- Closes the filler of a drone's 10 litre spray tank. It is opened many times a day with wet gloves.
- Datum: the neck's rim and axis.
- Neck: HDPE with an M56 x 3 outside thread, 13.5 mm long from the rim. A flange 66 mm across begins 18 mm below the rim, and the cap must end above it.
- Seal: a flat rubber ring, 56 x 44 x 2 mm, squeezed to 1.6 mm on the rim. It should stay in the cap when that is off.
- Air must enter as the tank empties, through a bought rubber valve for a 6 mm hole.
- The drone's deck edge is 35 mm from the axis and begins 21 mm above the rim. The cap must rise past it.
- Pesticides, disinfectants and sun.
- 100 a year.

At 100 a year a threaded mould with an unscrewing core would never pay, so I turn the cap from HDPE bar, which stands up to the chemicals. Plain HDPE goes brittle in the sun, so the bar must be a UV-stabilised grade.

The deck edge limits the diameter. 68 mm clears it by 1 mm as the cap rises. That leaves a 6 mm wall outside the thread, enough for grips: 18 flutes, 2 mm deep, milled with an 8 mm cutter. Behind them 4 mm remains. They run 15 mm down from the top and leave a plain band round the mouth.

The thread is 12 mm long, four turns. Above it the bore opens to 56.2 mm for 6 mm, and the seal lies in that relief, held by the thread below it when the cap is off. The roof is 4 mm thick, with the valve's 6 mm hole in the middle. A 5 mm radius rounds the top edge for the hand.

The model, in CadQuery:

```python
"""Filler cap. Origin on the roof's underside; the seal lies in the thread's relief."""

import cadquery as cq

NECK_D = 56
CAP_D = 68
CAP_H = 22
CAP_ROOF = 4
CAP_ROUND = 5
VENT_D = 6
THREAD_L = 12
RELIEF = 0.2
GRIP_D = 8
GRIP_DEEP = 2
GRIP_L = 15
CAP_GRIPS = 18


def grip_flutes(d, count):
    """A cap's flutes."""
    return (
        cq.Workplane("XY", origin=(0, 0, CAP_ROOF))
        .polarArray((d + GRIP_D) / 2 - GRIP_DEEP, 0, 360, count)
        .circle(GRIP_D / 2)
        .extrude(-GRIP_L)
    )


relief, thread_end = (NECK_D + RELIEF) / 2, CAP_ROOF - CAP_H + THREAD_L

body = (
    cq.Workplane("XY", origin=(0, 0, CAP_ROOF - CAP_H))
    .circle(CAP_D / 2)
    .extrude(CAP_H)
    .faces(">Z")
    .edges()
    .fillet(CAP_ROUND)
)
thread = cq.Workplane("XY", origin=(0, 0, CAP_ROOF - CAP_H)).circle(NECK_D / 2).extrude(THREAD_L)
seal_relief = cq.Workplane("XY").circle(relief).extrude(thread_end)
vent = cq.Workplane("XY").circle(VENT_D / 2).extrude(CAP_ROOF)

result = (
    body.cut(thread)
    .cut(seal_relief)
    .cut(vent)
    .cut(grip_flutes(CAP_D, CAP_GRIPS))
)
```
